The right jaw of a toy robot's gripper sits on a carrier made of an upper and a lower half, and this is the lower one, 50,000 a year. From the axis of a 5 mm crank pin and the level seam between the halves, the pin ends 4.2 mm below the seam; a 3 mm steel pin lies 34.3 ahead and 7.25 toward the robot's middle, reaches 7 below the seam, and carries a guide link, 6.4 across at its eye and reaching 5 below, that swings in from the middle. The upper half has a 2.3 mm locating hole 12.2 ahead and a screw pilot 25.3 ahead for a 2.2 mm screw from below; the jaw slides on from the front over a room that reaches 7.3 below the seam, 4.15 outward, 10.55 inward and forward to 41.5 ahead, and a pull on it puts 96 N inward on this half's end of the steel pin.

Splitting the carrier at its seam lets each half draw straight out of the mould, although the link needs a deep gap between two ears. This half is an ABS bar 8 mm wide at the crank pin and 4 deep. Toward the front it deepens to 7.2 and fills the jaw's room with 0.1 to spare.

The ear is 2 mm thick and lies 5.2 below the seam, so the link has 0.2 under it. The steel pin reaches 1.8 into it and presses with 96 / (3 x 1.8) = 18 MPa. Its inner edge is 3.2 from the pin's axis and just short of the jaw's wall, which can back it up. The pin hole is 3.05, so the pin slides in.

The crank bore of 5.2 turns freely. A 2.2 mm dowel locates the upper half, and one 2.6 mm hole passes the jaw's screw, which clamps both halves. Pockets from the seam side leave walls of about 1.5 and reduce sinks. The bar stays solid under the dowel, 5 long and 4 deep, and has up to 2.7 round the screw hole, so it can still sink a little at these two places.

The part in CadQuery (millimetres):

```python
"""Carrier bottom right. z = 0 is the level seam between the halves, x = 0 the robot's middle, and the front is toward -y; the crank pin's axis is at x = -49.25, y = -76.70."""

import math
import cadquery as cq

FINE_DRAFT = 0.6  # ribs, bosses, bores and notches
PLAY = 0.2
SMALL_CLEARANCE = 2.5
MODULE = 1
GEAR_TEETH = 22
GEAR_AT = (MODULE * GEAR_TEETH / 2, -65)
CRANK = 40
CRANK_ANGLE = 17
CRANK_PIN_D = 5
CRANK_PIN = (GEAR_AT[0] + CRANK * math.cos(math.radians(CRANK_ANGLE)), GEAR_AT[1] - CRANK * math.sin(math.radians(CRANK_ANGLE)))
LINK_PIN = (42, -111)
LINK_PIN_D = 3
LINK_HALF = 5
LINK_EYE_D = 6.4
CARRIER_HALF, EAR_HALF, CARRIER_END, JAW_SCREW = 4, 7.2, -118, (CRANK_PIN[0], -102)
CARRIER_WIDTH, CARRIER_INNER, EAR_FROM = 8, LINK_PIN[0] + LINK_EYE_D / 2 + 0.5, -103
EAR_EDGE = LINK_PIN[0] - LINK_EYE_D / 2
EAR_CORNER_R = 0.5
JAW_BACK = -97


def oblong(u0, u1, v0, v1, height):
    """A block standing on the seam, its walls leaning in by the draft."""
    return (
        cq.Workplane("XY")
        .center((u0 + u1) / 2, (v0 + v1) / 2)
        .rect(u1 - u0, v1 - v0)
        .extrude(height, taper=FINE_DRAFT)
    )


def ear_room():
    """The room between the seam and the ear, where the guide link swings."""
    return oblong(LINK_PIN[0] - 6, CARRIER_INNER + 0.15, CARRIER_END - 2, EAR_FROM + 0.2, LINK_HALF + PLAY)


x, ear = CRANK_PIN[0], LINK_HALF + PLAY
inner, outer, block = CARRIER_INNER, x + CARRIER_WIDTH / 2, JAW_BACK - 1
dowel = (x, (CRANK_PIN[1] + block) / 2 - 1.5)

# The arm: a round end at the crank pin, and a flank that slants in to the block
r = CARRIER_WIDTH / 2
left, neck = x - r, CRANK_PIN[1] - 1
slant = (inner - left) / (neck - block)
a15, a30 = math.radians(15), math.radians(30)
round_end = (
    cq.Workplane("XY")
    .moveTo(outer, neck - r * math.sin(a30))
    .lineTo(outer, CRANK_PIN[1])
    .threePointArc((x, CRANK_PIN[1] + r), (left, CRANK_PIN[1]))
    .lineTo(left, neck)
    .threePointArc(
        (x - r * math.cos(a15), neck - r * math.sin(a15)),
        (x - r * math.cos(a30), neck - r * math.sin(a30)),
    )
    .close()
    .extrude(CARRIER_HALF, taper=FINE_DRAFT)
)
arm = (
    cq.Workplane("XY")
    .polyline([
        (left + 0.05 * slant, neck - 0.05),  # just inside the round end
        (inner + 5 * slant, block - 5),
        (outer, block - 5),
        (outer, CRANK_PIN[1] - 0.5),
    ])
    .close()
    .extrude(CARRIER_HALF, taper=FINE_DRAFT)
)
half = (
    oblong(inner, outer, CARRIER_END, block + 5, CARRIER_HALF)
    .union(arm)
    .union(round_end)
    .union(oblong(inner, outer, CARRIER_END, block, EAR_HALF))
)

# The ear over the guide link
ear_plate = (
    cq.Workplane("XY", origin=(0, 0, ear))
    .polyline([
        (inner + 1, EAR_FROM),
        (inner, EAR_FROM),
        (EAR_EDGE, -109),
        (EAR_EDGE, CARRIER_END + 0.15),
        (inner + 1, CARRIER_END + 0.15),
    ])
    .close()
    .extrude(EAR_HALF - ear)
)
for corner_y, radius in ((-109, 3), (CARRIER_END + 0.15, EAR_CORNER_R)):
    ear_plate = (
        ear_plate.edges("|Z")
        .edges(cq.selectors.NearestToPointSelector((EAR_EDGE, corner_y, (ear + EAR_HALF) / 2)))
        .fillet(radius)
    )
half = half.union(ear_plate).cut(ear_room())
half = half.cut(
    cq.Workplane("XY", origin=(*LINK_PIN, ear)).circle((LINK_PIN_D + 0.05) / 2).extrude(EAR_HALF - ear)
)

# Pockets, open at the seam
for y0, y1, depth in (
    (dowel[1] + 2.5, CRANK_PIN[1] - 4.3, CARRIER_HALF),
    (JAW_SCREW[1] + 2.8, dowel[1] - 2.5, CARRIER_HALF),
    (CARRIER_END + 1.5, JAW_SCREW[1] - 2.8, EAR_HALF),
):
    half = half.cut(oblong(inner + 1.5, outer - 1.5, y0, y1, depth - 1.6))

# Bores for the crank pin and the jaw screw
half = half.cut(
    cq.Workplane("XY", origin=(*CRANK_PIN, 0))
    .circle((CRANK_PIN_D + PLAY) / 2)
    .extrude(CARRIER_HALF, taper=-FINE_DRAFT)
)
half = half.cut(
    cq.Workplane("XY", origin=(*JAW_SCREW, 0))
    .circle((SMALL_CLEARANCE + 0.1) / 2)
    .extrude(EAR_HALF, taper=FINE_DRAFT)
)

# The dowel
half = half.union(
    cq.Workplane("XY", origin=(*dowel, 0)).circle(2.2 / 2).extrude(-2.3).faces("<Z").chamfer(0.3)
)

# Drawn as an upper left half; half a turn about y makes it the lower right one
result = half.rotate((0, 0, 0), (0, 1, 0), 180)
```
